Gas struts hold up the doors of a machine's body. This small piece fixes a strut's lower eye to the door post.

- Post: a 40 x 40 mm steel tube with 8 mm corner radii. The piece is joined to its side.
- The eye's seat is parallel to that side and stands 12 mm off it. The eye's axis lies 24 mm inward of the post's inner face.
- The eye turns on a shoulder screw with an M6 thread 11 mm long.
- The strut pushes with 800 N, mainly along the post.
- Room is short: the strut and the door's frame pass close by when the door shuts.
- Six to a machine, 240 a year.

The seat's distance from the post and the screw's thread agree on one thickness: a 12 mm plate puts the eye in place and holds all 11 mm of thread. So the lug is a flat piece with no spacer or nut. It is laser cut from S235, tapped M6, welded to the tube and coated with the shell.

It is 65 mm long and 26 mm wide. Of that length, 28 mm overlaps the post's side for the weld, 20 mm of it on the flat between the tube's corner radii.

Strength is no issue. The strut's 800 N on a 24 mm lever gives 19 N m, and the 12 x 26 mm section sees 14 MPa. The width instead leaves 10 mm of metal round the thread. The free end is rounded to 12 mm radii, to stay small near the moving strut.

The part in FreeCAD (millimetres):

```python
"""Post lug. z = 0 lies on the post's side, and the eye's axis is at x = y = 0; x runs inward, with the post's inner face at x = -24."""

import FreeCAD as App
import Part
from FreeCAD import Vector

SHOULDER = (8, 10, 6, 11, 13, 5.5)  # ISO 7379: shoulder and its length, thread and its length, head and its height
SKIN = 2
FRAME = (40, 40, 4)  # w, h, wall
STRUT_LUG_T = 12
STRUT_FOOT = (615, 66)

reach = STRUT_FOOT[1] - SKIN - 3 * FRAME[2]

lug = Part.makeBox(reach + 13, 26, STRUT_LUG_T, Vector(-reach, -13, 0))
corners = [e for e in lug.Edges if e.CenterOfMass.x > 12.9 and abs(e.CenterOfMass.y) > 12.9]
lug = lug.makeFillet(12, corners)

result = lug.cut(Part.makeCylinder(SHOULDER[2] / 2, STRUT_LUG_T + 2, Vector(0, 0, -1)))
Part.show(result)
```
